Seven leads pass through a slot in a cast aluminium web inside a motor, and its edge must not chafe them. Design the piece that protects them.

The slot is an oval, 35 × 10.5 mm on the box side, where a flat rim 3 mm wide surrounds it. The web is 6 mm thick and the slot narrows through it by 4 degrees a side. Three leads are 2.6 mm thick, two 1.5 mm and two 1 mm; they lie in a row up to 27 mm long. Their plugs, 8 mm thick, are already crimped on and through the slot when your piece goes in, from the box side, by hand. It must then stay put under vibration. The windings nearby may reach 155 C. We need 6,000 a year.

Heat and hand fitting both point to silicone, pressed in a mould. Since the plugs are already on, the ring can't be threaded over them: it is split. It is moulded closed, then slit with a blade through one long side, 7 mm off the middle. The cut opens to go round the leads, and its ends meet again in the slot. A moulded gap of 2 mm would stay open there, and the four leads of 1 and 1.5 mm could slip into it and chafe on the bare aluminium edge.

The neck follows the slot's 4 degree taper, so it seats snugly through the whole 6 mm. A head 1.5 mm high overhangs the slot by 2 mm and rests on the flat rim. On the far side a lip stands out 0.8 mm and slopes at 30 degrees, so it squeezes through and then holds.

The neck's wall is 1.2 mm at its narrow end, which leaves an opening of about 31.8 × 7.3 mm for the row of leads. The head's edges are rounded by 0.8 mm where the leads bend away.

The part in build123d (millimetres):

```python
"""Lead grommet. Lines the slot in the web; z = 0 is the underside of its head."""

import math
from build123d import *

BRAKE_SEAT_Z = 4
BRAKE_PILOT_L = 2
WEB_Z = 8  # floor of the connection box behind the brake
LEAD_SLOT = (35, 10.5)  # passes the plugs of stator and brake before the grommet is in
LEAD_SLOT_DRAFT = 4
GROMMET_WALL = 1.2
GROMMET_HEAD = (2, 1.5)  # overhang and height
GROMMET_LIP = (0.8, 1.6)
GROMMET_SPLIT = (0.05, 7)  # slit with a blade after moulding, opens to go round the leads: width, only so that the cut shows, and place along the inner side


def tan(angle):
    return math.tan(math.radians(angle))


WEB_FRONT_Z = BRAKE_SEAT_Z - BRAKE_PILOT_L


def lead_oval(grown, z):
    """The outline of the lead slot, grown all round."""
    with BuildSketch(Plane.XY.offset(z)) as oval:
        SlotOverall(*(size + 2 * grown for size in LEAD_SLOT), rotation=90)
    return oval.sketch


web = WEB_Z - WEB_FRONT_Z
neck = -web * tan(LEAD_SLOT_DRAFT)
with BuildPart() as grommet:
    extrude(lead_oval(GROMMET_HEAD[0], 0), GROMMET_HEAD[1])
    extrude(lead_oval(0, 0), -web, taper=LEAD_SLOT_DRAFT)
    extrude(lead_oval(neck + GROMMET_LIP[0], -web), -GROMMET_LIP[1], taper=30)
    extrude(lead_oval(neck - GROMMET_WALL, GROMMET_HEAD[1]), -GROMMET_HEAD[1] - web - GROMMET_LIP[1], mode=Mode.SUBTRACT)
    fillet(grommet.faces().sort_by(Axis.Z)[-1].edges(), 0.8)
    with BuildSketch():
        with Locations((0, GROMMET_SPLIT[1])):
            Rectangle(LEAD_SLOT[1], GROMMET_SPLIT[0], align=(Align.MAX, Align.CENTER))
    extrude(amount=2 * web, both=True, mode=Mode.SUBTRACT)

result = grommet.part
```
